Needed 30,000 times a year, this side wall of a window cleaning robot joins a floor tray to a domed cover, lets the fan's exhaust out through both flanks and gives one wet hand its grip. With X and Y from the robot's middle and Z from the glass, the tray is a 244 x 122 mm rounded oblong whose lip stands 2.8 mm inside that outline from Z 26, with posts for 2.9 mm screws at (±20.5, ±51.5) up to Z 33; the cover is 2.5 mm thick, 231 mm long and 81 mm wide at the waist, peaks at Z 80 and falls with radii of 325 mm lengthwise and 230 mm across. Its screw bosses end at Z 65 at (±52, ±39), and at Z 50.8 at (105, -31) and (-105, ±31), where tray posts meet them from below at Z 49.2. A 15.6 mm round pocket for the power lead hangs from the cover at (-104, 0), and an 18.6 mm gasket lies round the water tank's neck at (102, 0); the wall must clear both. A hand may pull with 100 N.

A visible wall with openings that face sideways suits an ABS moulding with one side core for each flank, painted afterwards. The wall is 2.5 mm thick, and up to 2.9 mm in the bend of the grip.

- At the waist the flank steps inward above a crease at Z 40, from 2 mm inside the foot to 20 mm at the rim. One hand can span this waist, but friction alone wouldn't hold it. The wall leans in by about 10° toward the rim, so at a wet friction of about 0.3 a pull of 100 N would take a squeeze of 50 / (0.3 cos 10° - sin 10°) = 410 N a side, far more than a hand has.
- So each rim has a lip, for the fingers on one side and the thumb on the other to hook under. It reaches 5 mm beyond the wall beneath it over a length of 60 mm, and its ends round off into the rim. It is about 3 mm thick at the root and 2 mm at the edge; 50 N on the edge bend the root with 50 x 5.2 / (60 x 3² / 6) = 3 MPa, and ABS bears about 40 MPa. The underside rises slightly outward, so that the side core comes free.
- Each flank has 36 slanting petal vents in three arched rows, the top one interrupted by the lip. Together they open about 254 mm², and they lie where the side core can form them.
- Toward both ends a 2 mm shelf inside the rim carries the cover. It is cut back round the lead's pocket and the neck's gasket.
- The cover's bosses drop into wells with 1.6 mm floors. At three of them the tray's screws pass through, so one screw clamps tray, shell and cover.
- Four more bosses at the waist take screws from the tray, so seven share the pull: 100 / 7 = 14 N each on average.

The part in CadQuery (millimetres):

```python
"""Shell."""

import math
import cadquery as cq

DRAFT = 0.75  # on hidden moulded faces
HEIGHT = 80
WALL = 2.5
CROWN_ALONG, CROWN_ACROSS = 325, 230  # radii of the cover's dome
SKIRT_Z = 26  # foot of the shell's skirt
LENGTH, WIDTH, END_R, CORNER_R, SIDE_R = 244, 122, 140, 38, 1200  # the skirt's foot
STATIONS = [
    (0, 3, 51, 6.3, 0),
    (0.1, 3, 51, 6, 0),
    (0.2, 3.2, 51, 6.1, 0),
    (0.28, 3.4, 51, 6.8, 0),
    (0.37, 3.4, 50.5, 7.8, 0),
    (0.46, 3, 49, 8.4, 0),
    (0.57, 2.3, 46.5, 8.8, 0),
    (0.67, 2.1, 44, 11.7, 0.3),
    (0.77, 2.1, 42, 16, 0.8),
    (0.88, 2.2, 40.5, 19, 0.95),
    (1, 2.2, 40, 20.3, 1),
]
SCOOP_CORNER = (5, 3)  # where shelf and wall of the grip would meet: outside the seam, above the crease
RIM_LAND = 0.3  # the shell's rim shows this much beside the cover
VENT_PITCH, VENT_COLUMNS, VENT_FULL = 5.1, 16, 10  # the middle columns have full-sized petals
VENT_ROWS, VENT_ARCH, VENT_SLANT = (72, 65.7, 59.3), 88, 50  # heights at the waist, radius of the rows, angle of the petals
PETAL, PETAL_FADED = (5.8, 2), (5.2, 1.1)
# The lips that the fingers hook under: reach beyond the rim, length at full reach, height of the underside, radius about the middle that rounds off the ends
FINGER_LIP, FINGER_LIP_L, FINGER_LIP_Z, FINGER_LIP_R = 6, 60, 70.5, 58
LEAD_X = -104
LEAD_POCKET_D = 12
FLANGE, FLANGE_T, FLANGE_FROM = 8, 2, 44  # the shelf inside the rim that carries the cover
COVER_SCREWS, COVER_BOSS_Z = [(x, y) for x in (-52, 52) for y in (-39, 39)], 65  # cover to shell
CORNER_SCREWS, CORNER_BOSS_Z = [(105, -31), (-105, -31), (-105, 31)], 50.8  # chassis through shell into cover
WAIST_SCREWS, WAIST_BOSS_Z = [(x, y) for x in (-20.5, 20.5) for y in (-51.5, 51.5)], 33  # chassis to shell
WELL_T = 1.6  # floor of the wells that take the cover's bosses
BIG, SMALL = (2.9, 2.3, 3.2, 6), (2.2, 1.75, 2.5, 5)
NECK_X = 102
NECK_GASKET_D = 18.6


def slope(height, draft=DRAFT):
    return abs(height) * math.tan(math.radians(draft))


def turn(v, angle):
    """A vector turned about Z."""
    c, s = math.cos(math.radians(angle)), math.sin(math.radians(angle))
    return cq.Vector(v.x * c - v.y * s, v.x * s + v.y * c)


def posts(places, d, z0, z1, draft=DRAFT):
    """Round posts or holes, d across at z0, that narrow toward z1."""
    height, way = abs(z1 - z0), cq.Vector(0, 0, math.copysign(1, z1 - z0))
    solids = []
    for x, y in places:
        start = cq.Vector(x, y, z0)
        if draft:
            solids.append(cq.Solid.makeCone(d / 2, d / 2 - slope(height, draft), height, start, way))
        else:
            solids.append(cq.Solid.makeCylinder(d / 2, height, start, way))
    return cq.Workplane(obj=cq.Compound.makeCompound(solids))


def pilots(places, screw, z0, z1):
    """Holes for thread-forming screws that enter at z0, with a lead-in; the deep ones taper."""
    draft = 0.6 if abs(z1 - z0) > 8.5 else 0
    bores = posts(places, screw[1] + slope(z1 - z0, draft), z0, z1, draft)
    return bores.union(posts(places, screw[1] + 0.7, z0, z0 + math.copysign(0.35, z1 - z0), 45))


def crown(x, y):
    """Height of the cover's outside."""
    radius = CROWN_ALONG - CROWN_ACROSS + math.sqrt(CROWN_ACROSS**2 - y * y)
    return HEIGHT - CROWN_ALONG + math.sqrt(radius**2 - x * x)


def swing(section, sweep):
    """Revolve a section across the body about the dome's axis, half the sweep to each side."""
    z = HEIGHT - CROWN_ALONG
    return section.revolve(sweep, (0, z), (1, z)).rotate((0, 0, z), (0, 1, z), -sweep / 2)


def dome(depth=0):
    """All that lies deeper than this under the cover's outside."""
    half_width, sweep = 100, 80
    top, radius = HEIGHT - depth, CROWN_ACROSS - depth
    edge = top - radius + math.sqrt(radius**2 - half_width**2)
    section = (
        cq.Workplane("YZ")
        .moveTo(-half_width, edge)
        .threePointArc((0, top), (half_width, edge))
        .lineTo(half_width, -HEIGHT)
        .lineTo(-half_width, -HEIGHT)
        .close()
    )
    return swing(section, sweep)


def quarter():
    """The skirt's foot from an end to the waist: three arcs that run into each other."""
    end, side = cq.Vector(LENGTH / 2 - END_R, 0), cq.Vector(0, WIDTH / 2 - SIDE_R)
    a, b, c = END_R - CORNER_R, SIDE_R - CORNER_R, (side - end).Length
    corner = end + turn((side - end).normalized(), math.degrees(math.acos((a * a + c * c - b * b) / (2 * a * c)))) * a
    first, second = (math.degrees(math.atan2((corner - p).y, (corner - p).x)) for p in (end, side))
    arcs = ((end, END_R, 0, first), (corner, CORNER_R, first, second), (side, SIDE_R, second, 90))
    return [[centre + turn(cq.Vector(r, 0), angle) for angle in (a0, (a0 + a1) / 2, a1)] for centre, r, a0, a1 in arcs]


def stations():
    """All stations round the body: the skirt's foot, the way inward, and the rest of the row."""
    path = cq.Wire.assembleEdges([cq.Edge.makeThreePointArc(*arc) for arc in quarter()])
    rows = [(path.positionAt(share), turn(path.tangentAt(share), 90), *rest) for share, *rest in STATIONS]

    def flip(rows, sx, sy):
        return [(*(cq.Vector(sx * v.x, sy * v.y) for v in row[:2]), *row[2:]) for row in rows]

    half = rows + flip(rows[-2::-1], -1, 1)
    return half + flip(half[-2:0:-1], 1, -1)


def ring(section):
    """A closed curve round the body through one (inset, height) at each station."""
    places = stations()
    feet = [s[0] for s in places]
    run = [0.0]
    for a, b in zip(feet, feet[1:] + feet[:1]):
        run.append(run[-1] + (b - a).Length)
    points = [foot + way * inset + cq.Vector(0, 0, z) for (foot, way, *_), (inset, z) in zip(places, section)]
    return cq.Wire.assembleEdges([cq.Edge.makeSpline(points, periodic=True, parameters=run)])


def seam(inset, z):
    """The cover's outline, drawn in."""
    return ring([(s[4] + inset, z) for s in stations()])


def seam_prism(inset):
    """All that lies within the drawn-in outline, from the skirt's foot up."""
    return cq.Workplane(obj=cq.Solid.extrudeLinear(seam(inset, SKIRT_Z), [], cq.Vector(0, 0, HEIGHT)))


def flank(station, wall):
    """Foot, crease, scoop corner and rim of one station as (inset, height), a wall further in."""
    foot, way, crease_in, crease_z, seam_in, scoop = station
    edge = foot + way * seam_in
    crease, rim = cq.Vector(crease_in, crease_z), cq.Vector(seam_in - RIM_LAND, crown(edge.x, edge.y) - WALL / 2)
    corner = (crease + rim) * 0.5 * (1 - scoop) + cq.Vector(rim.x - SCOOP_CORNER[0], crease_z + SCOOP_CORNER[1]) * scoop
    line = [cq.Vector(0, SKIRT_Z), crease, corner, rim]
    normals = [turn((b - a).normalized(), -90) for a, b in zip(line, line[1:])]
    return [p + (a + b) * (wall / (1 + a.dot(b))) for p, a, b in zip(line, normals[:1] + normals, normals + normals[-1:])]


def sheet(rings, ruled=False):
    """The faces that run through the rings, without the flat ends."""
    return [face for face in cq.Solid.makeLoft(rings, ruled).Faces() if face.geomType() != "PLANE"]


def skin(wall=0):
    """The shell as one solid that runs on above the cover: its outside, or with a wall the room in it."""
    lines = [flank(s, wall) for s in stations()]
    foot_z = SKIRT_Z - bool(wall)
    foot = ring([(a.x + (b.x - a.x) * (foot_z - a.y) / (b.y - a.y), foot_z) for a, b, *_ in lines])
    curves = [cq.Edge.makeBezier([b, b + (c - b) * 0.8, d + (c - d) * 0.8, d]) for _, b, c, d in lines]
    rings = [ring([curve.positionAt(k / 6).toTuple()[:2] for curve in curves]) for k in range(7)]
    top = seam(wall + 3, HEIGHT + 10)
    faces = [
        cq.Face.makeFromWires(foot),
        *sheet([foot, rings[0]], ruled=True),
        *sheet(rings),
        *sheet([rings[-1], top], ruled=True),
        cq.Face.makeFromWires(top),
    ]
    return cq.Workplane(obj=cq.Solid.makeSolid(cq.Shell.makeShell(faces)).fix())


def finger_lips():
    """A slab across the waist that stands out beside both rims; its underside rises outward, so that the side cores come free."""
    half_width, sweep = WIDTH / 2, 40
    section = (
        cq.Workplane("YZ")
        .polyline([
            (0, FINGER_LIP_Z - slope(half_width)),
            (half_width, FINGER_LIP_Z),
            (half_width, HEIGHT),
            (-half_width, HEIGHT),
            (-half_width, FINGER_LIP_Z),
        ])
        .close()
    )
    return (
        swing(section, sweep)
        .intersect(seam_prism(-RIM_LAND - FINGER_LIP))
        .intersect(cq.Workplane().cylinder(4 * HEIGHT, FINGER_LIP_R))
    )


def vents():
    """The petals of both flanks, as prisms across the wall."""
    petals = cq.Workplane("XZ", origin=(0, -38, 0))
    for column in range(VENT_COLUMNS):
        x = (column - (VENT_COLUMNS - 1) / 2) * VENT_PITCH
        for row, waist_z in enumerate(VENT_ROWS):
            z, slant = waist_z - x * x / (2 * VENT_ARCH), VENT_SLANT if (row + column) % 2 else -VENT_SLANT
            petal = PETAL if abs(x) < VENT_FULL * VENT_PITCH / 2 else PETAL_FADED
            if row or abs(x) > FINGER_LIP_L / 2:  # the top row makes way for the lip
                petals = petals.moveTo(x, z).ellipse(petal[0] / 2, petal[1] / 2, slant - math.degrees(x / VENT_ARCH) / 2)
    prisms = petals.extrude(20)
    return prisms.union(prisms.mirror("XZ"))


def shell_wells():
    """The sockets for the cover's bosses, with their screw holes."""
    wells = cq.Workplane()
    for places, screw, z in ((COVER_SCREWS, SMALL, COVER_BOSS_Z), (CORNER_SCREWS, BIG, CORNER_BOSS_Z)):
        wells = wells.union(posts(places, screw[3] + 0.4 + 2 * slope(HEIGHT - z), HEIGHT, z))
        wells = wells.union(posts(places, screw[2], z, z - WELL_T, 0))
    return wells


def shell_room():
    """The room in the shell, round its flange, wells and bosses."""
    fittings = (
        dome(WALL / 2)
        .cut(dome(WALL + FLANGE_T))
        .cut(seam_prism(FLANGE))
        .cut(cq.Workplane().box(2 * FLANGE_FROM, 4 * HEIGHT, 4 * HEIGHT))
        .cut(posts([(LEAD_X, 0)], LEAD_POCKET_D + 4.6, SKIRT_Z, HEIGHT, 0))
        .cut(posts([(NECK_X, 0)], NECK_GASKET_D + 1.4, SKIRT_Z, HEIGHT, 0))
    )
    for places, screw, z in ((COVER_SCREWS, SMALL, COVER_BOSS_Z), (CORNER_SCREWS, BIG, CORNER_BOSS_Z)):
        fittings = fittings.union(posts(places, screw[3] + 3.6, crown(*places[0]) + 1, z - WELL_T))
    fittings = fittings.union(posts(WAIST_SCREWS, BIG[3] + 0.4, WAIST_BOSS_Z + 18, WAIST_BOSS_Z))
    fittings = fittings.cut(pilots(WAIST_SCREWS, BIG, WAIST_BOSS_Z, WAIST_BOSS_Z + 8.3))
    return skin(WALL).cut(fittings)


def shell_outside():
    return skin().union(finger_lips()).intersect(dome(WALL))


result = shell_outside().cut(shell_room()).cut(shell_wells()).cut(vents())
```
